Please design the rear cover of a joint drive. It closes off a round driver board that switches up to 63 A, so the material must be rated UL 94 V-0.

Heights count from the drive's output face. The housing ends in a 73 mm spigot from 73.5 to 76 mm, behind a 77 mm body. Four posts on a 30 mm radius, at 45°, 135°, 225° and 315°, carry M2.5 threads; their faces lie at 78 mm. The board, 70 mm across and 1.6 mm thick, lies on them and must be held down, because a soft heat pad pushes it up from below. Parts on the board reach 85.2 mm. At 0° a plug 17 mm wide and 5.6 mm high enters its socket from the side, just above the board.

The finished drive slides rear first through a 77 mm bore. Nothing may stand beyond 89 mm, where the heads of four M5 screws begin. Yearly need: 400.

The flame rating and 400 pieces a year point to moulded PC-ABS V0, provided that the mould stays simple. Everything therefore draws along the axis with at least 1.5° of draft, and the plug's notch runs open to the mouth, so no slide is needed.

The cup is 76.4 mm across at its mouth, which passes the 77 mm bore, with 1.5 mm walls and lid. It slips 2.2 mm over the spigot with 0.2 mm of play a side. The lid's inside lies at 85.5 mm, 0.3 mm above the tallest parts, and its outside at 87 mm.

Four posts, 8.2 mm across at the root, reach down from the lid to the board. The M2.5 screws pass through them, so the same screws that hold the cover clamp the board against its heat pad. Their heads sit 2.7 mm deep and end below the lid's surface. The notch is 18 to 19.6 mm wide, which lets the 17 mm plug in.

CAD program (build123d, mm):

```python
"""Leg drive cover. A moulded cup with posts that clamp the board, and the cable's notch."""

import math
from types import SimpleNamespace as Sizes
from build123d import *

CLEAR = {2.5: 2.9, 3: 3.4, 4: 4.5, 5: 5.5, 6: 6.6}
SPOT_FACE = {2.5: 5, 3: 6.5, 4: 8, 5: 9.5, 6: 11}
LEG = Sizes(name="Leg", case=94, pilot=64, nose=3, race=15, race_r=33.5, vee=4.2, gear=33.5, flange=37.5, ring=49.5, body=77, spigot=73, back=76, board_z=78, end=87,
            bolt=4, bolts=12, bolt_r=42, bolt_seat=7, bolt_length=40, case_dowel=(4, 16), out_bolt=6, out_r=24, out_at=(26, 55, 90, 125, 154), out_thread=13.5, dowel=6, dowel_length=12,
            cup=(63.5, 61.3, 38, 10, 44), wave=(34, 43), wave_seat=25, input_ring=33, input_boss=44, stator=(73, 51, 47.5, 72.5), groove=(39, 70, 73), rotor=(50, 42, 51, 69), iron=69, web=60,
            bearing=(20, 32, 7), bearing_name="6804", bearing_z=65.5, shaft_bore=17, tube=(15, 12, 14), tube_z=5, tube_seat=23, tube_bearing=(15, 21, 4), tube_bearing_name="6702",
            rings=(25, 27, 34), board=(70, 19), posts=(45, 135, 225, 315), post_r=30, lead=(9, 7, 3), lead_r=29, phases=(2.3, 2.1), pad=(54, 306), inlet=(21.5, 315),
            plug=(17, 5.6), plug_r=33, socket_depth=10, plugs={-1: 12, 0: 13, 1: 12}, cable=5, socket=Sizes(flange=52, wall=3, floor=94, bottom=100, bolt=5, spots=(12, 15), window=20), ratio=80)
BOARD_T, POST_D, COVER_WALL, DRAFT = 1.6, 6.5, 1.5, 1.5
X = Vector(1, 0, 0)
Z = Vector(0, 0, 1)
CUT = Mode.SUBTRACT
FAR = 400


def polar(r, degrees):
    return r * math.cos(math.radians(degrees)), r * math.sin(math.radians(degrees))


def outline(points):
    """A flat face through (u, v) corners; a third number rounds that corner."""
    face = Face(Wire.make_polygon([p[:2] for p in points]))
    for u, v, r in (p for p in points if len(p) > 2):
        face = face.fillet_2d(r, [face.vertices().sort_by_distance((u, v, 0))[0]])
    return face if face.normal_at().Z > 0 else -face


def both_ways(points):
    """An outline completed by its mirror image about u = 0."""
    return [*points, *((-p[0], *p[1:]) for p in reversed(points) if p[0])]


def prism(axis, shape, start=-FAR, end=FAR):
    """An outline drawn from the side (X: y, z), the front (Y: x, z) or above (Z: x, y), extruded from start to end."""
    plane = {0: Plane.YZ, 1: Plane.XZ, 2: Plane.XY}[list(axis).index(1)]
    face = outline(shape) if isinstance(shape, list) else shape.face()
    return Solid.extrude((plane * face).translate(axis * start), axis * (end - start))


def turned(profile, way=Z, at=(0, 0, 0)):
    """A profile of (radius, distance along way) revolved about way."""
    return Plane(at, z_dir=way) * Solid.revolve(Plane.XZ * outline(profile), 360, Axis.Z)


def board_posts(d):
    return [polar(d.post_r, a) for a in d.posts]


def cone(d, z0, z1, at=(0, 0)):
    """d across at z0, and narrower by the mould's draft toward z1."""
    return turned([(0, z0), (d / 2, z0), (d / 2 - abs(z1 - z0) * math.tan(math.radians(DRAFT)), z1), (0, z1)], Z, (*at, 0))


def cover_outside(d):
    """The drive cover as a lump, with the seats of its screws' heads."""
    cup = cone(d.body - .6, d.back - 2.2, d.end)
    cup = cup.fillet(1.2, cup.faces().sort_by(Axis.Z)[-1].edges())
    seats = [cone(SPOT_FACE[2.5] + .6, d.end, d.end - 2.7, p) for p in board_posts(d)]
    return cup.cut(*(seat.fillet(.4, seat.faces().sort_by(Axis.Z)[0].edges()) for seat in seats))


d = LEG

mouth, top, lid = d.back - 2.2, d.board_z + BOARD_T, d.end - COVER_WALL
room = cone(d.spigot + .4, mouth, lid).cut(*(cone(POST_D + 1.7, lid, top, p) for p in board_posts(d))).solid()
with BuildPart() as cover:
    add(cover_outside(d))
    add(room.fillet(.5, room.faces().sort_by(Axis.Z)[-1].edges()), mode=CUT)
    add(prism(X, both_ways([(d.plug[0] / 2 + 1.3, mouth), (d.plug[0] / 2 + .5, lid)]), d.spigot / 2 - 4, d.body), mode=CUT)
    add([cone(CLEAR[2.5] + .25, top, d.end - 2.7, p) for p in board_posts(d)], mode=CUT)

result = cover.part
```
